Two half-shells of a folding drone arm close round a 40 mm tube, and one hand-turned part must lock them without play. Measured outward from the joint's shoulder, which has a 2.5 mm radius at its foot, the shells form a right-hand thread, 50.6 mm over its crests, which are 1.5 mm wide, 47 at its roots and 6 mm in pitch, with flanks that lean 30° from the radius and crests from 6.5 to 36.5 mm on one side and from 3.5 to 39.5 mm opposite; then a cone falls from 47.0 mm in diameter at 43 to 44.2 at 53. The arm's lift puts 100 N m on the joint at the shoulder. Unlocked, the part slides 106 mm along the tube and must stay there by itself. Wet gloves, dust and vibration are normal, and the yearly need is 12,000.

Removing play calls for a wedge, so the inner cone follows the shells' 8° taper and presses them onto the tube. It seats with the mouth 4 mm short of the shoulder; that travel could close the cone by another 1.1 mm across as things wear.

The blank is a fluted aluminium extrusion, 56 mm across, whose 30 flutes give wet gloves a grip without any milling. Thread, cone and ring groove are then turned in one chucking, so they share an axis. The wall is still 1.5 mm between flute and thread relief.

The length of 63 mm holds the thread, the relief, the cone and a collar. The first 2 mm of the mouth flare to clear the radius at the shoulder. In the collar, a groove of 43.6 mm squeezes a 2 mm O-ring on the tube by 10 %, which resists loosening and holds the parked sleeve. The plain bore is 40.4 mm, so it slides freely.

CAD program (CadQuery, mm):

```python
"""Lock sleeve. z runs outward from its mouth, which seats 4 mm out from the shoulder.

CONE_X, NOSE_END, FIRST_CREST and SLEEVE_X count from the arm's pivot, 10 mm inward of the shoulder.
"""

import math
import cadquery as cq

CONE_X = 53
NOSE_END = 63
CONE_R = 22.1
SLEEVE_LEAD_IN = 2
PITCH = 6
ROOT = 23.5
CREST = 25.3
CREST_W = 1.5
FLANK = 30
FIRST_CREST = 16.5
SLEEVE_X = 14
SLEEVE_L = 63
SLEEVE_D = 56
SLEEVE_TAPER, SLEEVE_COLLAR, SLEEVE_WAIST_D, SLEEVE_COLLAR_D = 40, 56, 49, 50.5
FLUTES, FLUTE_D, FLUTE_DEPTH = 30, 4, 0.8
THREAD_PLAY, SLEEVE_THREAD_L, SLEEVE_RELIEF_L, SLEEVE_STEP, SLEEVE_BORE = 0.25, 33, 9, 53.5, 40.4
RING_Z = 56.5
RING_W = 2.65
RING_GROOVE_D = 43.6


def tan(angle):
    return math.tan(math.radians(angle))


def turned(points):
    """A body of revolution about Z, from (radius, height) corners."""
    return cq.Workplane("XZ").polyline(points).close().revolve(360, (0, 0, 0), (0, 1, 0))


def ridge(r0, w0, r1, w1, angle, pitch=PITCH):
    """A length of trapezoid thread."""
    path = cq.Wire.makeHelix(pitch, pitch * angle / 360, r0)
    return (
        cq.Workplane("XZ")
        .polyline([(r0, -w0 / 2), (r1, -w1 / 2), (r1, w1 / 2), (r0, w0 / 2)])
        .close()
        .sweep(path, isFrenet=True)
    )


def cone_r(z):
    """The sleeve's inner cone, z from its mouth: it wedges the two half-shells onto the tube."""
    return ROOT + (CONE_R - ROOT) * (z + SLEEVE_X - CONE_X) / (NOSE_END - CONE_X)


SLEEVE_MINOR, SLEEVE_MAJOR, SLEEVE_RELIEF = ROOT + THREAD_PLAY, CREST + THREAD_PLAY, CREST + THREAD_PLAY + 0.15
GROOVE_W = CREST_W + 0.1
SLEEVE_OUTSIDE = [(SLEEVE_COLLAR_D / 2 - 0.8, SLEEVE_L), (SLEEVE_COLLAR_D / 2, SLEEVE_L - 0.8), (SLEEVE_COLLAR_D / 2, SLEEVE_COLLAR + 2),
                  (SLEEVE_WAIST_D / 2, SLEEVE_COLLAR - 2), (SLEEVE_D / 2, SLEEVE_TAPER + 2)]
SLEEVE_CONE = SLEEVE_THREAD_L + SLEEVE_RELIEF_L


def make_lock_sleeve():
    bore = SLEEVE_BORE / 2
    part = (
        cq.Workplane("XY")
        .circle(SLEEVE_D / 2)
        .extrude(SLEEVE_L)
        .polarArray(SLEEVE_D / 2 - FLUTE_DEPTH + FLUTE_D / 2, 0, 360, FLUTES)
        .circle(FLUTE_D / 2)
        .cutBlind(SLEEVE_L)
    )
    part = part.cut(turned([*SLEEVE_OUTSIDE, (SLEEVE_D / 2 + 1, SLEEVE_TAPER + 2), (SLEEVE_D / 2 + 1, SLEEVE_L)]))
    part = part.cut(turned([
        (0, 0), (SLEEVE_MINOR + SLEEVE_LEAD_IN, 0), (SLEEVE_MINOR, SLEEVE_LEAD_IN), (SLEEVE_MINOR, SLEEVE_THREAD_L), (SLEEVE_RELIEF, SLEEVE_THREAD_L),
        (SLEEVE_RELIEF, SLEEVE_CONE), (cone_r(SLEEVE_CONE), SLEEVE_CONE), (cone_r(SLEEVE_STEP), SLEEVE_STEP), (bore, SLEEVE_STEP),
        (bore, RING_Z), (RING_GROOVE_D / 2, RING_Z), (RING_GROOVE_D / 2, RING_Z + RING_W), (bore, RING_Z + RING_W), (bore, SLEEVE_L), (0, SLEEVE_L),
    ]))
    foot = SLEEVE_MINOR - 0.3
    half_turn = ridge(foot, GROOVE_W + 2 * (SLEEVE_MAJOR - foot) * tan(FLANK), SLEEVE_MAJOR, GROOVE_W, 180)
    for k in range(-3, 11):
        part = part.cut(
            half_turn.rotate((0, 0, 0), (0, 0, 1), 180 * k).translate((0, 0, FIRST_CREST - SLEEVE_X + k * PITCH / 2))
        )
    return part


result = make_lock_sleeve()
```
